- Two side runners of a floor-standing rack must be joined near their rear ends; this part does it.
- Gap between the runners' inner faces: 975 mm. Each face is 2 mm steel, from 4 to 40 mm above the floor.
- Measured from the rack's front plane, an anchor lug 4 mm thick lies on the floor from 570 to 606 mm. An M12 anchor is driven from straight above it, so that strip must stay open.
- Ahead of 570 mm the space is free for 300 mm.
- It may not rise above the runners.
- Load: a 250 N horizontal push at mid-length, from a cart or a foot behind the rack.
- Damp, oily floor. 500 a year.

The push is horizontal, so the section should be wide rather than deep. A channel 32 wide and 18 deep, legs down, is folded from laser-cut 2 mm S235. With hinged ends it sees 250 × 0.975 / 4 = 61 N m, and its 1,164 mm³ of section modulus sideways, bends included, gives 52 MPa.

It lies from 537 to 569 mm, 1 mm ahead of the anchor lug, so the anchor can be drilled and tightened from above. The top stands at 38 mm, below the runner's top, and the legs end 20 mm above the floor.

The ends are cut square at 975 mm and welded to the runners' inner faces. There are no holes: the open underside drains, and coating reaches every surface.

The part in CadQuery (millimetres):

```python
"""Rear member, along x; the origin is the middle of its top face, 38 above the floor and 553 behind the rack's front plane."""

import cadquery as cq

SHEET = 2
SPAN = 980
POST_W = 35
SIDE_X = (SPAN + POST_W) / 2
RUNNER_W = 40
CROSS_L = 2 * SIDE_X - RUNNER_W
REAR_W = 32
REAR_D = 18


def channel(width, depth, length):
    """Channel by its outside sizes, legs down."""
    base = cq.Workplane("XY", origin=(0, 0, -depth))
    outside = (
        base.box(length, width, depth, centered=(True, True, False))
        .edges("|X and >Z")
        .fillet(2 * SHEET)
    )
    inside = (
        base.box(length, width - 2 * SHEET, depth - SHEET, centered=(True, True, False))
        .edges("|X and >Z")
        .fillet(SHEET)
    )
    return outside.cut(inside)


member = channel(REAR_W, REAR_D, CROSS_L)

result = member
```
